One half of a robot's forearm skin, 100 a year and the same for both arms, covers the side where the cable to the hand runs. From the elbow joint's centre, x points to the wrist axis at x = 210, and this half lies at negative y. It fixes to a plate at y = -34 with M2.5 threads at (x, z) = (74, -15) and (168, -21). The cable, beside the plate from x = 152 to the wrist, reaches y = -40.1. The other half meets it at y = 0. The elbow's barrel ends at x = 43.6, and the forearm twists against it by 100° each way. The hand's fork fills 25 mm either side of y = 0 and tilts by 35°, which brings it back to 45 mm behind the wrist axis. It also swings by 35° to each side, about an axis along z through the wrist's centre; its inner edge then stands in front of the cover, at y = -38 and x = 237.9. Loads are light knocks.

The cable sets the width: with its outside at 40.1 and a 2 mm wall, a skin 44 mm from the middle leaves almost 2 mm free. The shell is printed in PA12 and painted, as 100 a year are too few for a mould.

Two 9 mm posts stand on the plate, 94 mm apart along the arm, and take M2.5 screws in wells. The elbow end starts at x = 44, close to the barrel but clear of it as the arm twists. For the hand's fork I open the shell from x = 164 onward, out to y = -28. What remains is a cheek beside the wrist, rounded off at its end. It stops at x = 236.5, so the fork passes over 1 mm in front of it when the hand swings sideways. Outside there is a fine groove near the elbow and a step of 0.7 from x = 178, which still leaves 1.3 mm of wall.

The model, in CadQuery:

```python
"""Forearm cover B."""

import math
import cadquery as cq

FOREARM = 210
CLEAR = 2.9
SINK = 5  # counterbore
THIN = 2
SEAM = 0.6
FOREARM_COVER_SCREWS = [(74, -15), (168, -21)]
FOREARM_SKIN = ((44, 39, -36, 36, 2.6), (68, 42, -40, 40, 2.5), (130, 44, -40, 40, 3.8), (172, 44, -37, 37, 4.2), (FOREARM + 27.5, 44, -30, 30, 4.8))
FAR = 500


def section(x, half, low, high, n):
    """The outline across x. A fullness of 2 is an ellipse, 6 nearly a rectangle."""
    mid, edges, count = (low + high) / 2, [], 14
    for rise in (high - mid, low - mid):
        turns = [k * math.pi / 200 for k in range(201)]
        fine = [(half * math.copysign(abs(round(math.cos(t), 9)) ** (2 / n), math.cos(t)), mid + rise * abs(round(math.sin(t), 9)) ** (2 / n)) for t in turns]
        run = [0]
        for a, b in zip(fine, fine[1:]):
            run.append(run[-1] + math.dist(a, b))
        points = []
        for k in range(count + 1):
            s = run[-1] * k / count
            i = min(sum(r <= s for r in run) - 1, len(run) - 2)
            points.append(cq.Vector(x, *(a + (b - a) * (s - run[i]) / (run[i + 1] - run[i]) for a, b in zip(fine[i], fine[i + 1]))))
        ways = [cq.Vector(0, 0, way * math.copysign(run[-1] / count, rise)) for way in (1, -1)]
        edges.append(cq.Edge.makeSpline(points, tangents=ways, parameters=list(range(count + 1)), scale=False))
    return cq.Wire.assembleEdges(edges)


def closing(row):
    """Rows that round the far end off, as a barrel across the width."""
    x, half, low, high, n = row
    mid, depth = (low + high) / 2, (high - low) / 2
    return [(x - depth * (1 - math.sqrt(1 - f * f)), half, mid + (low - mid) * f, mid + (high - mid) * f, n)
            for f in (1, 0.98, 0.94, 0.88, 0.8, 0.7, 0.56, 0.42, 0.28, 0.14)]


def even(rows):
    """Rows at even steps, on curves that pass through the given ones and never overshoot them."""
    steps = [math.hypot(b[0] - a[0], max(abs(v - u) for u, v in zip(a[1:4], b[1:4]))) for a, b in zip(rows, rows[1:])]
    rates = [[(v - u) / h for u, v in zip(a, b)] for a, b, h in zip(rows, rows[1:], steps)]
    slopes = [rates[0], *([2 * p * q / (p + q) if p * q > 0 else 0 for p, q in zip(a, b)] for a, b in zip(rates, rates[1:])), rates[-1]]
    out, count = [], min(2 * len(rows) + 2, 26)
    for i in range(count):
        s, k = i * sum(steps) / (count - 1), 0
        while k < len(steps) - 1 and s > steps[k]:
            s, k = s - steps[k], k + 1
        t, h = s / steps[k], steps[k]
        out.append([(1 + 2 * t) * (1 - t) ** 2 * a + t * (1 - t) ** 2 * h * p + t * t * (3 - 2 * t) * b + t * t * (t - 1) * h * q
                    for a, b, p, q in zip(rows[k], rows[k + 1], slopes[k], slopes[k + 1])])
    return out


def body(rows, inset=0):
    """A smooth solid along x through rows, its surface moved in by inset. It starts open and ends in a barrel."""
    rows, moved = even([*rows[:-1], *closing(rows[-1])]), []
    for k, (x, half, low, high, n) in enumerate(rows):
        a, b = rows[max(k - 1, 0)], rows[min(k + 1, len(rows) - 1)]
        dx, dw, dh = b[0] - a[0], b[1] - a[1], (b[3] - b[2] - a[3] + a[2]) / 2
        along = inset * dh / math.hypot(dx, dh)  # each row steps along the surface's normal, and narrows to suit its own slope
        across = lambda d: (inset * math.hypot(dx, d) - along * d) / dx
        moved.append([x + along, half - across(dw), low + across(a[2] - b[2]), high - across(b[3] - a[3]), n])
    if inset:
        first, near = moved[:2]
        t = (rows[0][0] - 0.3 * inset - first[0]) / (near[0] - first[0])
        moved[0] = [v + (w - v) * t for v, w in zip(first, near)]
    return cq.Workplane(obj=cq.Solid.makeLoft([section(*r) for r in moved]))


RELIEF = 0.7


def make_forearm_cover():
    foot, outside, start = 34, 70, FOREARM_SKIN[0][0]

    # A wall between two bodies, with posts left standing inside it
    posts = cq.Workplane("XZ", origin=(0, foot, 0)).pushPoints(FOREARM_COVER_SCREWS).circle(9 / 2).extrude(-(FAR - foot))
    cover = body(FOREARM_SKIN).cut(body(FOREARM_SKIN, THIN).cut(posts))
    cover = cover.intersect(
        cq.Workplane("XY").box(FAR, FAR - SEAM / 2, 2 * FAR, centered=(False, False, True)).translate((0, SEAM / 2, 0))
    )

    opening = (
        cq.Workplane("XY", origin=(FOREARM - 46, 0, 0))
        .box(400 - (FOREARM - 46), 56, 2 * FAR, centered=(False, True, True))
        .edges("|Z").fillet(24)
    )
    cover = cover.cut(opening)

    # What a cover's post loses to its screw: the head sits 2 above the post's foot
    shanks = cq.Workplane("XZ", origin=(0, foot - 1, 0)).pushPoints(FOREARM_COVER_SCREWS).circle(CLEAR / 2).extrude(-3)
    heads = cq.Workplane("XZ", origin=(0, foot + 2, 0)).pushPoints(FOREARM_COVER_SCREWS).circle(SINK / 2 + 0.1).extrude(-(outside - foot - 2))
    cover = cover.cut(shanks).cut(heads)

    relief = body(FOREARM_SKIN, RELIEF)
    for x0, x1 in ((start + 20, start + 21.2), (FOREARM - 32, FOREARM + 40)):
        cover = cover.cut(cq.Workplane("YZ", origin=(x0, 0, 0)).rect(120, 120).extrude(x1 - x0).cut(relief))
    return cover


part = make_forearm_cover()

result = part.mirror("XZ")
```
